This part turns the steered drive wheel of a warehouse truck, and carries it on one side only. Measure from the wheel's mid-plane, positive toward the gears. The wheel's iron web lies from -34 to -22 mm, with a 40 mm bore and five M10 bolts on a 76 mm circle. The gear case begins at -6, with a shaft seal for a 45 mm track from there to +1. Two tapered bearings of 35 mm bore sit at 7 to 25 and 78 to 96, with a spacer sleeve between their inner rings. A gear with a hexagon bore, 30 mm across flats, lies from 96.5 to 114, behind a 0.5 mm shim. One M10 bolt with an end washer must clamp gear and bearings together. The 230 mm wheel carries 12 kN, with side pushes up to 5 kN, and torque is 225 N m, with peaks of 600. The gear end runs in oil. Build 120 a year.

All but the wheel slides on from the gear end, so diameters fall in that direction: flange, seal track, bearing seat, hexagon. The part is turned from heat-treated 42CrMo4 bar.

The 100 mm flange fills -22 to -8 and leaves 2 mm to the case. Its five M10 threads hold the wheel, and a short 39.95 mm spigot centres it. Behind the 45 mm seal track, a 20° cone from 41.5 mm leads the seal's lip up without cutting it.

The shoulder at 7 mm takes the clamping force. One ground diameter, 35.015 mm, serves both bearings. The wheel's load bends it by at most 12 kN x 16 mm, and a side push by 5 kN x 115 mm: 767 N m in all, or 182 MPa. At the shoulder it is still 659 N m, or 157 MPa, and the turning axle could crack from a sharp corner there. So this corner has a radius of 0.8 mm, which clears the 1 mm corner of the bearing's inner ring.

The milled hexagon carries the torque without a key. Taken as a 30 mm round bar, it sees 113 MPa at 600 N m. The axle ends at 113.5, half a millimetre inside the gear, so that the washer presses on the gear and not on the axle.

The part in FreeCAD (millimetres):

```python
"""Drive axle."""

import math
import FreeCAD as App
import Part
from FreeCAD import Vector

PITCH = {3: 0.5, 4: 0.7, 5: 0.8, 6: 1, 8: 1.25, 10: 1.5, 12: 1, 14: 1.5, 16: 2, 20: 2.5, 22: 1.5}  # M12, M14 and M22 are fine threads
BLIND = {6: 14, 8: 18, 10: 22}  # depth of blind threads
TAP_DRILL = {4: 3.3, 5: 4.2, 6: 5, 8: 6.8, 10: 8.5, 12: 11, 14: 12.5, 22: 20.5}
SHAFT_FIT = 0.015
LEAD_IN = 0.8
WHEEL_WEB = (-34, -22)
WHEEL_PCD = 76
AXLE_BEARING, AXLE_BEARINGS_X, SEAL_D = (35, 62, 18, 18, 14), (7, 78), 45  # 32007: bore, diameter, and the widths of bearing, cone and cup
SEAL_LEAD, SEAL_LEAD_ANGLE = 41.5, 20  # DIN 3760: the cone that leads the seal's lip on to its track starts at this diameter
SHOULDER_R = 0.8  # clears the 1 mm corner of the bearing's inner ring
FLANGE_X = -8
CROWN_X, CROWN_FLATS = (96, 114), 30  # a hexagon carries the wheel torque


def rod(d, z0, z1, at=(0, 0)):
    """A round rod from z0 to z1."""
    return Part.makeCylinder(d / 2, abs(z1 - z0), Vector(at[0], at[1], min(z0, z1)))


def turned(profile):
    """A profile of (radius, z), revolved about z."""
    points = [Vector(0, r, z) for r, z in profile]
    face = Part.Face(Part.makePolygon(points + points[:1]))
    return face.revolve(Vector(0, 0, 0), Vector(0, 0, 1), 360)


def tap(shape, d, depth, z):
    """Blind tapped hole down from z, with its pilot drilled three pitches deeper."""
    shape = shape.cut(rod(d, z, z - depth))
    return shape.cut(rod(TAP_DRILL[d], z, z - depth - 3 * PITCH[d]))


def steps(*lengths, edge=LEAD_IN):
    """The profile of a stepped shaft, from (diameter, z0, z1) of each length; both ends have a lead-in."""
    points = [(d / 2, z) for d, z0, z1 in lengths for z in (z0, z1)]
    (r0, z0), (r1, z1) = points[0], points[-1]
    return [(r0 - edge, z0), (r0, z0 + edge), *points[1:-1], (r1, z1 - edge), (r1 - edge, z1), (0, z1), (0, z0)]


def round_pattern(d, count, first=0):
    return [(d / 2 * math.cos(math.radians(first + 360 * k / count)), d / 2 * math.sin(math.radians(first + 360 * k / count))) for k in range(count)]


def drive_axle_blank():
    shoulder, end = AXLE_BEARINGS_X[0], CROWN_X[1] - 0.5
    track = shoulder - (SEAL_D - SEAL_LEAD) / 2 / math.tan(math.radians(SEAL_LEAD_ANGLE))
    seat = AXLE_BEARING[0] + SHAFT_FIT
    profile = steps((39.95, WHEEL_WEB[0] + 2, WHEEL_WEB[1]), (100, WHEEL_WEB[1], FLANGE_X), (SEAL_D, FLANGE_X, track),
                    (seat, shoulder, CROWN_X[0] - 0.5), (AXLE_BEARING[0] - 0.6, CROWN_X[0] - 0.5, end))
    k = profile.index((SEAL_D / 2, track)) + 1  # the bearing seat's corner at the shoulder
    profile[k:k] = [(SEAL_LEAD / 2, shoulder)]
    blank = turned(profile)
    corner = [e for e in blank.Edges if isinstance(e.Curve, Part.Circle)
              and abs(e.Curve.Radius - seat / 2) < 1e-4 and abs(e.Curve.Center.z - shoulder) < 1e-4]
    return blank.makeFillet(SHOULDER_R, corner)


axle = drive_axle_blank()
for place in round_pattern(WHEEL_PCD, 5):
    axle = axle.cut(rod(10, WHEEL_WEB[1], FLANGE_X, place))

crown_z, crown_length = CROWN_X[0] - 0.5, CROWN_X[1] - CROWN_X[0]
across_corners = 2 * (CROWN_FLATS / 2 - 0.02) / math.cos(math.radians(30))
corners = [Vector(x, y, crown_z) for x, y in round_pattern(across_corners, 6)]
hexagon = Part.Face(Part.makePolygon(corners + corners[:1])).extrude(Vector(0, 0, crown_length))
axle = axle.cut(rod(2 * CROWN_FLATS, crown_z, crown_z + crown_length).cut(hexagon))

axle = tap(axle, 10, BLIND[10], CROWN_X[1] - 0.5)

result = axle.removeSplitter()
Part.show(result)
```
